We need the part that carries a driven wheel's shaft on the outside of a robot mower's sealed chassis. Measure from the gearbox's front face, outward along the shaft.

The gearbox is 42 mm across and stands in a 42.8 mm hole, its face flush with a flat seat 51 mm across on the chassis wall. It has a spigot 21.9 mm across and 2 high, and four M4 threads on a 36 mm circle, at 45 degrees. The wall offers four bosses for 3.5 mm thread-forming screws, 28 mm fore and aft of the shaft and 19 above and below it. Two bearings 10 x 22 x 6 and a shaft seal 10 x 22 x 7 must be held. The wheel's hub begins at 25 mm.

The wheel loads the shaft 41.5 mm out, with 29 N rolling and 200 N at a kerb. Wet grass and hosing, IP45. 80,000 a year.

Bearings and seal must stay in line, and no water may pass the hole in the wall. I mould the mount in glass-filled PBT, which hardly swells when wet, as a 4 mm plate with a 28 mm boss and four ribs.

The bearings lie side by side between the gearbox's spigot and a shoulder at 14 mm; the seal sits beyond it, and the boss ends at 23. Even half a degree of draft would open a 12 mm seat by 0.2 mm, more than its press fit, so the seat is bored to 21.94.

A 200 N knock gives 8.3 N m at the plate. The wheel is pushed up, so the lower two screws pull, 44.5 mm from the seat's upper edge, and each sees 93 N. The boss sees about 5 MPa at its root.

An O-ring groove in the back, 43.4 to 48.8 mm across, lands on the chassis seat outside the hole. It is 1.5 deep, so a 2 mm ring is squeezed by a quarter. The gearbox's four M4 screws pass through the plate inside this ring, where water could follow them to the hole, so each needs a bonded seal 4.1 x 7 x 1 under its head.

CAD program (build123d, mm):

```python
"""Drive mount."""

import math
from functools import cache
from build123d import *

DRAFT = 1.5
SIDES = (-1, 1)                  # the signs of mirrored places
SMALL, MEDIUM, LARGE = 2.9, 3.5, 4.2
CLEAR = {SMALL: 3.3, MEDIUM: 3.9, LARGE: 4.6}
M4_CLEAR = 4.5
DRIVE_CIRCLE = 18
FACE_GROOVE = (21.7, 24.4, 1.5)
MOUNT_SCREWS, MOUNT_THICK = (28, 19), 4
DRIVE_BEARING, DRIVE_SEAT = (10, 22, 6), 21.94                          # 6900; its seat is too deep to mould without draft, and is bored
SEAL_AT = 16                     # shaft seal 10 x 22 x 7, from the gearbox's face


def slope(degrees):
    return math.tan(math.radians(degrees))


def rect(x0, x1, y0, y1):
    return [(x0, y0), (x1, y0), (x1, y1), (x0, y1)]


def polar(radius, count, start=0.0):
    return [(radius * math.cos(a), radius * math.sin(a)) for a in (math.radians(start + 360 * k / count) for k in range(count))]


def outline(corners, radius=0.0, grow=0.0, z=0.0):
    """An anticlockwise polygon with round corners, grown all round; a corner may bring its own radius."""
    points, bends = [Vector(c[0], c[1], z) for c in corners], []
    for k, p in enumerate(points):
        a, b = (p - points[k - 1]).normalized(), (points[(k + 1) % len(points)] - p).normalized()
        turn = math.atan2(a.cross(b).Z, a.dot(b))
        out = Vector(a.Y + b.Y, -a.X - b.X).normalized()
        p += out * (grow / math.cos(turn / 2))
        r = corners[k][2] if len(corners[k]) > 2 else radius
        r = r and max(r + grow * math.copysign(1, turn), 0.3)
        leg = r * abs(math.tan(turn / 2))
        bends.append((p - a * leg, p - out * math.copysign(r / math.cos(turn / 2) - r, turn), p + b * leg))
    edges = []
    for k, (start, middle, end) in enumerate(bends):
        edges.append(Edge.make_line(bends[k - 1][2], start))
        if (end - start).length > 1e-6:
            edges.append(Edge.make_three_point_arc(start, middle, end))
    return Wire(edges)


def pad(corners, radius, z0, z1, draft=DRAFT, grow=0.0, on=Plane.XY):
    """A drafted block: the outline lies at z0 and narrows toward z1."""
    ends = (grow, z0), (grow - abs(z1 - z0) * slope(draft), z1)
    return Solid.make_loft([on * outline(corners, radius, g, z) for g, z in ends], ruled=True)


def peg(at, d, z0, z1, draft=1.0, on=Plane.XY):
    """A drafted round boss or core pin: d across at z0, narrowing toward z1."""
    base = Plane(on.from_local_coords((at[0], at[1], z0)), x_dir=on.x_dir, z_dir=on.z_dir * math.copysign(1, z1 - z0))
    if not draft:
        return Solid.make_cylinder(d / 2, abs(z1 - z0), base)
    return Solid.make_cone(d / 2, d / 2 - abs(z1 - z0) * slope(draft), abs(z1 - z0), base)


def rib(a, b, thick, z0, z1, draft=0.5):
    """A drafted rib from a to b, with its root at z0."""
    along = Vector(b[0] - a[0], b[1] - a[1])
    return pad(rect(0, along.length, -thick / 2, thick / 2), 0, z0, z1, draft, on=Plane((a[0], a[1], 0), x_dir=along, z_dir=(0, 0, 1)))


def turned(profile, at=(0, 0)):
    """A profile of (radius, z) turned about an upright axis; a corner may bring its own fillet."""
    face = Face(Plane((at[0], at[1], 0), x_dir=(1, 0, 0), z_dir=(0, -1, 0)) * outline(profile) if any(p[2:] for p in profile)
                else Wire.make_polygon([(at[0] + r, at[1], z) for r, z in profile]))
    return Solid.revolve(face, 360, Axis((at[0], at[1], 0), (0, 0, 1)))


def corners(x, y):
    return [(sx * x, sy * y) for sx in SIDES for sy in SIDES]


@cache
def make_drive_mount():
    _, outer, width = DRIVE_BEARING
    seat = DRIVE_SEAT / 2
    with BuildPart() as mount:
        add(pad(rect(-34, 34, -28, 28), 8, 0, MOUNT_THICK, 2))
        add(peg((0, 0), outer + 6.4, 1, SEAL_AT + 7))
        add([rib(a, b, 2.4, 1, 12) for a, b in zip(polar(outer / 2 + 1.5, 4), polar(26, 4))])
        add(turned([(0, 0), (seat + 0.4, 0), (seat, 0.5), (seat, 2 + 2 * width), (9.3, 2 + 2 * width), (9.3, SEAL_AT), (outer / 2, SEAL_AT),
                    (outer / 2, SEAL_AT + 6.5), (outer / 2 + 0.4, SEAL_AT + 7), (0, SEAL_AT + 7)]), mode=Mode.SUBTRACT)
        with BuildSketch():                              # groove of the O-ring
            Circle(FACE_GROOVE[1])
            Circle(FACE_GROOVE[0], mode=Mode.SUBTRACT)
        extrude(amount=FACE_GROOVE[2], mode=Mode.SUBTRACT)
        with PolarLocations(DRIVE_CIRCLE, 4, 45):
            Cylinder(M4_CLEAR / 2, 2 * MOUNT_THICK, mode=Mode.SUBTRACT)
        with Locations(*corners(*MOUNT_SCREWS)):
            Cylinder(CLEAR[MEDIUM] / 2, 2 * MOUNT_THICK, mode=Mode.SUBTRACT)
    return mount.part


result = make_drive_mount()
```
